- Joins a hip drive to the thigh link of a leg brace; 120 a year.
- Datum: hip axis, x along the thigh, z outward, angles from x toward y.
- Drive: 114 mm across, face at z = 4 mm, eight M4 on 105 mm (first at 22.5°), 4 mm dowel at 270°. Its 96 mm bore holds a bearing ring that must be clamped at z = 5; a shim behind the ring is peeled to give 0.04 mm of nip.
- An O-ring on an 88 mm groove, cord 1.5 mm, turns inside at z = 2 and enters from the drive's side.
- A pelvic plate, 114 mm across, turns at z = −1 to −9. Its notch, from 44 mm radius outward, needs a stop centred on 90°, 16° wide. The plate's cover turns with it; its rim, 115.6 mm inside and 119.6 mm outside, reaches up to z = −0.6.
- Channel: 47 mm wide, on z = −0.15 from x = 66; M3 at x = 72, 90, 108, 131, 153 and 187, y = ±20.3; 3 mm dowels at (81, 20.3) and (177, −20.3). Cuff screws share 153 and 187.
- Cover tabs, 8 mm long at x = 163, reach in to about y = ±19.
- 110 Nm.

The drive's face and the channel's face lie on different levels, so the arm is a 4 mm ring that steps down to a 6.85 mm tongue. A rib, 8 mm high and curved round the drive, stiffens that step. I mill it in one piece from 7075 plate.

A 1 mm spigot of 95.96 mm centres the arm and clamps the bearing. Inside it the 90.5 mm bore squeezes the O-ring by about a sixth, with a 30° lead-in so that its edge does not cut the cord.

The stop is a solid lug from 47 to 57 mm radius. At 110 Nm it takes 2.1 kN, about 15 MPa in shear.

The tongue is weakest where the cover's notches meet a lightening window. Even if it carried everything there without the channel's help, W = 6.85 × (36³ − 22³) / 216 = 1140 mm³ gives 96 MPa. Eight of the tongue's screw holes are countersunk; the four shared ones stay plain.

CAD program (FreeCAD, mm):

```python
"""Hip arm."""

import math
import FreeCAD as App
import Part
from FreeCAD import Vector

HOUSING_D = 114
HOUSING_Z = 4
ROLLER_OD = 96
ROLLER_Z = 5
SEAL_BORE = 90.5
SEAL_LEAD = (0.6, 30)
RING_BORE = HOUSING_D + 0.6
FIT = 0.04
SLIP = 0.02


def ring(diameter, count, start=0):
    """Points on a bolt circle."""
    return [(diameter / 2 * math.cos(a), diameter / 2 * math.sin(a)) for a in (math.radians(start + 360 * k / count) for k in range(count))]


def polar(radius, angle):
    return radius * math.cos(math.radians(angle)), radius * math.sin(math.radians(angle))


FRAME_PCD = 105
FRAME_BOLTS = ring(FRAME_PCD, 8, 22.5)
FLANGE_DOWEL = polar(FRAME_PCD / 2, 270)
ARM_D = 115
ARM_Z0 = -7
STOP_ANGLE = 90
STOP_HALF = 8
STOP_R = (47, 57)
BAR_PLAY = 0.15
CHANNEL_X = (66, 266)
CHANNEL_W = 47
CHANNEL_Z = -BAR_PLAY
TONGUE_END = 194
TONGUE_X = 60.5
BOLT_Y = 20.3


def pairs(*xs):
    """Holes in both walls of a channel."""
    return [(x, y) for x in xs for y in (-BOLT_Y, BOLT_Y)]


TONGUE_HOLES, TONGUE_DOWELS = pairs(72, 90, 108, 131, 153, 187), [(81, BOLT_Y), (177, -BOLT_Y)]
THIGH_BOLTS = pairs(153, 187)
TONGUE_WINDOWS = [(94, 0, 36, 24, 6), (152, 0, 68, 22, 6)]
COLLAR_X, COLLAR_TOP = (44, CHANNEL_X[0] - 0.5), 12  # a rib round the hip drive, over the step in its arm
THIGH_EDGE_SCREWS = (80, 163, 243)
CLEAR = {2.5: 2.9, 3: 3.4, 4: 4.5, 5: 5.5}
HEAD_SUNK = {3: 6.72, 4: 8.96, 5: 11.2}  # ISO 10642
LEAD_IN = 0.4


def slab(face, z0, z1):
    """Extrudes a face in XY between two heights."""
    return face.translated(Vector(0, 0, z0)).extrude(Vector(0, 0, z1 - z0))


def block(xs, ys, zs):
    return Part.makeBox(xs[1] - xs[0], ys[1] - ys[0], zs[1] - zs[0], Vector(xs[0], ys[0], zs[0]))


def rounded(corners):
    """Edges of an open path through (x, y, radius) corners; its ends stay sharp."""
    points = [Vector(x, y, 0) for x, y, _ in corners]
    edges = []
    start = points[0]
    for k in range(1, len(points) - 1):
        here, radius = points[k], corners[k][2]
        back = (points[k - 1] - here).normalize()
        ahead = (points[k + 1] - here).normalize()
        half = back.getAngle(ahead) / 2
        first = here + back * (radius / math.tan(half))
        last = here + ahead * (radius / math.tan(half))
        middle = here + (back + ahead).normalize() * (radius / math.sin(half) - radius)
        edges.append(Part.LineSegment(start, first).toShape())
        edges.append(Part.Arc(first, middle, last).toShape())
        start = last
    edges.append(Part.LineSegment(start, points[-1]).toShape())
    return edges


def panel(x, y, width, height, radius, z0, z1):
    """A block with rounded upright edges."""
    box = block((x - width / 2, x + width / 2), (y - height / 2, y + height / 2), (z0, z1))
    uprights = [e for e in box.Edges if abs(e.CenterOfMass.z - (z0 + z1) / 2) < 1e-6]
    return box.makeFillet(radius, uprights)


def sector(radii, angles):
    """A piece of a ring."""
    inner, outer = radii
    a, b = angles
    middle = (a + b) / 2
    p = [Vector(*polar(r, t), 0) for r, t in ((inner, a), (outer, a), (outer, middle), (outer, b), (inner, b), (inner, middle))]
    return Part.Face(Part.Wire([
        Part.LineSegment(p[0], p[1]).toShape(),
        Part.Arc(p[1], p[2], p[3]).toShape(),
        Part.LineSegment(p[3], p[4]).toShape(),
        Part.Arc(p[4], p[5], p[0]).toShape(),
    ]))


def down(points, z):
    """Places on a face that looks along +Z; `up` on one that looks along -Z."""
    return [(Vector(x, y, z), Vector(0, 0, -1)) for x, y in points]


def up(points, z):
    return [(Vector(x, y, z), Vector(0, 0, 1)) for x, y in points]


def bores(places, d, depth, mouth=0, sink=0):
    """A round tool at each place, with a cone at its mouth if it has one."""
    tools = []
    for at, way in places:
        tools.append(Part.makeCylinder(d / 2, depth, at, way))
        if mouth:
            tools.append(Part.makeCone(mouth / 2, d / 2, sink, at, way))
    return tools


def holes(places, d, depth, lead=0):
    return bores(places, d, depth, d + 2 * lead if lead else 0, lead)


def countersunk(places, size, depth):
    return bores(places, CLEAR[size], depth, HEAD_SUNK[size], (HEAD_SUNK[size] - CLEAR[size]) / 2)


C = LEAD_IN


def stop_lug():
    return sector(STOP_R, (STOP_ANGLE - STOP_HALF, STOP_ANGLE + STOP_HALF))


def fixed_flange(arm):
    """Spigot, dowel and screws by which an arm takes a drive and clamps its output bearing, and the lug that ends the joint's range"""
    spigot = Part.makeCylinder((ROLLER_OD - FIT) / 2, ROLLER_Z - HOUSING_Z, Vector(0, 0, HOUSING_Z))
    spigot = spigot.makeChamfer(C, [e for e in spigot.Edges if abs(e.CenterOfMass.z - ROLLER_Z) < 1e-6])
    arm = arm.fuse(spigot).removeSplitter()
    width, angle = SEAL_LEAD  # the seal comes in from the drive's side
    tools = bores(down([(0, 0)], ROLLER_Z), SEAL_BORE, ROLLER_Z, SEAL_BORE + 2 * width, width / math.tan(math.radians(angle)))
    tools += countersunk(up(FRAME_BOLTS, 0), 4, HOUSING_Z)
    tools += holes(down([FLANGE_DOWEL], HOUSING_Z), 4 + SLIP, HOUSING_Z, lead=C)
    for tool in tools:
        arm = arm.cut(tool)
    return arm.fuse(slab(stop_lug(), ARM_Z0, 0)).removeSplitter()


def arm_blank(end=TONGUE_END):
    """A disc that narrows to a tongue slightly wider than the channel."""
    half = CHANNEL_W / 2 + 1
    first, last = polar(ARM_D / 2, -52), polar(ARM_D / 2, 52)
    edges = rounded([(*first, 0), (72, -half - 1, 20), (96, -half, 20), (end, -half, 2),
                     (end, half, 2), (96, half, 20), (72, half + 1, 20), (*last, 0)])
    edges.append(Part.Arc(Vector(*last, 0), Vector(-ARM_D / 2, 0, 0), Vector(*first, 0)).toShape())
    return Part.Face(Part.Wire(edges))


COVER_NOTCHES = [(THIGH_EDGE_SCREWS[1], side * (CHANNEL_W / 2 + 2), 11, 15, 3.2) for side in (-1, 1)]  # in the hip arm, for the cover's tabs


def tongue_screws(cuff_bolts):
    """The tongue's own screws; with those of the cuff, twelve hold 160 N m by friction."""
    return [at for at in TONGUE_HOLES if at not in cuff_bolts]


def tongue_holes(arm, cuff_bolts):
    tools = countersunk(up(tongue_screws(cuff_bolts), ARM_Z0), 3, 7)
    tools += holes(up(cuff_bolts, ARM_Z0), CLEAR[3], 7)
    tools += holes(down(TONGUE_DOWELS, CHANNEL_Z), 3 + SLIP, 7, lead=C)
    for window in TONGUE_WINDOWS:
        tools.append(panel(*window, ARM_Z0, 0))
    for tool in tools:
        arm = arm.cut(tool)
    return arm


def hip_collar():
    collar = slab(arm_blank(), HOUSING_Z, COLLAR_TOP)
    collar = collar.common(block(COLLAR_X, (-ARM_D / 2, ARM_D / 2), (HOUSING_Z, COLLAR_TOP)))
    return collar.cut(Part.makeCylinder(RING_BORE / 2, COLLAR_TOP - HOUSING_Z, Vector(0, 0, HOUSING_Z)))


def make_hip_arm():
    """Joins the hip drive's housing to the thigh channel"""
    arm = slab(arm_blank(), ARM_Z0, HOUSING_Z)
    arm = arm.cut(block((-70, TONGUE_X), (-70, 70), (ARM_Z0, 0)))
    arm = arm.cut(block((COLLAR_X[1], TONGUE_END), (-70, 70), (CHANNEL_Z, HOUSING_Z)))
    arm = arm.fuse(hip_collar()).removeSplitter()
    arm = fixed_flange(arm)
    arm = tongue_holes(arm, THIGH_BOLTS)
    for notch in COVER_NOTCHES:
        arm = arm.cut(panel(*notch, ARM_Z0, 0))
    return arm.removeSplitter()


result = make_hip_arm()
Part.show(result)
```
